An exoskeleton carries its battery and main board at the small of the back. Please design the open box for them; its lid is a separate part, 3 mm thick, with an 8 mm deep lip inside the top and bottom walls and two 6 mm foam pads that press on the battery.

Datum: the middle of the mounting plate's face, x to the wearer's right, y up, z back.

- Mounting: M4 threads at (±100, ±13).
- A resistor, 28 × 32, is screwed to the plate at the origin and must touch it.
- Board: 124 × 76, M3 holes at (±45, ±32), with 19 mm free from its underside to the pack.
- Battery: 150 × 75 × 23, 520 g.
- Controls: stop button (16 mm thread), power switch (20) and lamp (8) on top; charging socket (12) on the right; a leg socket (15) at each end; a buzzer heard from below.

Keep within 270 × 100 × 70, as the wearer leans on chairs. The material around the battery must not feed a flame. It gets knocks and splashes. 200 a year.

At 200 a year a box with this many openings is printed, in flame-retardant ABS V0, floor down and open side up. It measures 242 × 85 × 56, with 2.5 mm walls and a 3 mm floor.

The contents stack in depth. Four posts hold the board at z = 9. Four blocks beside it carry the battery at z = 28, and their upper ends, up to z = 40, keep it from sliding. The battery ends at z = 51, 5 mm short of the lid, so the lid's foam pads are squeezed by 1 mm and hold it down. A 34 × 38 window in the floor lets the resistor lie on the metal plate.

Four bosses 13 across spread the M4 mounting screws' load. Board and lid screws go into heat-set inserts, because threads in printed plastic wear with each opening. Thick blocks in the corners hold the lid's inserts.

Panel holes are 0.2 larger than their threads. The stop button sits at x = 93 on the top face, where a helper behind can press it. Five 2.5 mm sound holes face the ground, so that rain does not fall into them.

The model, in CadQuery:

```python
"""Case."""

import cadquery as cq

SIDES = (-1, 1)


def both_sides(*points):
    return [(s * x, y) for x, y in points for s in SIDES]


CLEARANCE = {2: 2.4, 3: 3.4, 4: 4.5, 5: 5.5}
CASE_SCREWS, CASE_BOSS_Z = both_sides((100, -13), (100, 13)), 4
CASE_W = 242
CASE_H = 85
CASE_D = 56
CASE_R = 12
CASE_WALL = 2.5
CASE_FLOOR = 3
CASE_BLOCK = 14
CASE_LID_SCREWS = both_sides((112, -33.5), (112, 33.5))
PACK_SIZE, PACK_Z = (150, 75, 23), 28
MAIN_Z = 9
MAIN_HOLES = both_sides((45, -32), (45, 32))
PACK_BLOCK = (14, 9)
RESISTOR_SIZE = (28, 32, 1)
RESISTOR_PLAY = 3
INSERT_D, INSERT_L = 4, 5
STOP_BUTTON_AT, POWER_SWITCH_AT, LAMP_AT, CHARGE_AT, OUTLET_SOCKET_AT = (93, 32), (-93, 32), (93, 10.5), (-10, 40), (-15, 18)
BUZZER_AT, SOUND_D, SOUND_Z = (12, -30), 2.5, 16  # its holes face the ground


def level(z):
    return cq.Workplane("XY", origin=(0, 0, z))


def posts(points, d, z0, z1):
    return level(min(z0, z1)).pushPoints(points).circle(d / 2).extrude(abs(z1 - z0))


def rounded_block(w, h, r, z, depth):
    return level(z).rect(w, h).extrude(depth).edges("|Z").fillet(r)


def cross_hole(plane, origin, points, d):
    return cq.Workplane(plane, origin=origin).pushPoints(points).circle(d / 2).extrude(CASE_WALL + 0.1, both=True)


TOP_WALL, GROUND_WALL = (("XZ", (0, s * CASE_H / 2, 0)) for s in (1, -1))
LEFT_WALL, RIGHT_WALL = (("YZ", (s * CASE_W / 2, 0, 0)) for s in SIDES)
SOUND_POINTS = [(BUZZER_AT[0] + k * 2 * SOUND_D, SOUND_Z) for k in range(-2, 3)]
PANEL_HOLES = [
    (TOP_WALL, [STOP_BUTTON_AT], 16.2),
    (TOP_WALL, [POWER_SWITCH_AT], 20.2),
    (TOP_WALL, [LAMP_AT], 8.2),
    (RIGHT_WALL, [CHARGE_AT], 12.2),
    (LEFT_WALL, [OUTLET_SOCKET_AT], 15.2),
    (RIGHT_WALL, [OUTLET_SOCKET_AT], 15.2),
    (GROUND_WALL, SOUND_POINTS, SOUND_D),
]

length, width, _ = PACK_SIZE

case = rounded_block(CASE_W, CASE_H, CASE_R, 0, CASE_D).faces("<Z").edges().chamfer(1)

# blocks for the lid's screws
lid_blocks = (
    level(CASE_FLOOR)
    .rarray(CASE_W, CASE_H, 2, 2)
    .rect(2 * CASE_BLOCK, 2 * CASE_BLOCK)
    .extrude(CASE_D)
    .edges("|Z")
    .fillet(5)
)
cavity = rounded_block(
    CASE_W - 2 * CASE_WALL, CASE_H - 2 * CASE_WALL, CASE_R - CASE_WALL, CASE_FLOOR, CASE_D
).cut(lid_blocks)
case = case.cut(cavity)

# four blocks carry the pack
pack_blocks = (
    level(CASE_FLOOR)
    .rarray(length - 8, CASE_H - 2 - PACK_BLOCK[1], 2, 2)
    .rect(*PACK_BLOCK)
    .extrude(PACK_Z + 12 - CASE_FLOOR)
)
case = case.union(pack_blocks)
case = case.cut(level(PACK_Z).rect(length + 0.6, width + 0.6).extrude(CASE_D))

resistor_w, resistor_h = (size + 2 * RESISTOR_PLAY for size in RESISTOR_SIZE[:2])
case = case.cut(rounded_block(resistor_w, resistor_h, RESISTOR_PLAY, 0, CASE_FLOOR))

case = (
    case.cut(posts(CASE_LID_SCREWS, INSERT_D, CASE_D, CASE_D - INSERT_L - 2))
    .union(posts(MAIN_HOLES, 8.5, CASE_FLOOR, MAIN_Z))
    .cut(posts(MAIN_HOLES, INSERT_D, MAIN_Z, MAIN_Z - INSERT_L - 1.5))
    .union(posts(CASE_SCREWS, 13, CASE_FLOOR, CASE_BOSS_Z))
    .cut(posts(CASE_SCREWS, CLEARANCE[4], 0, CASE_BOSS_Z))
)

for (plane, origin), points, d in PANEL_HOLES:
    case = case.cut(cross_hole(plane, origin, points, d))

result = case
```
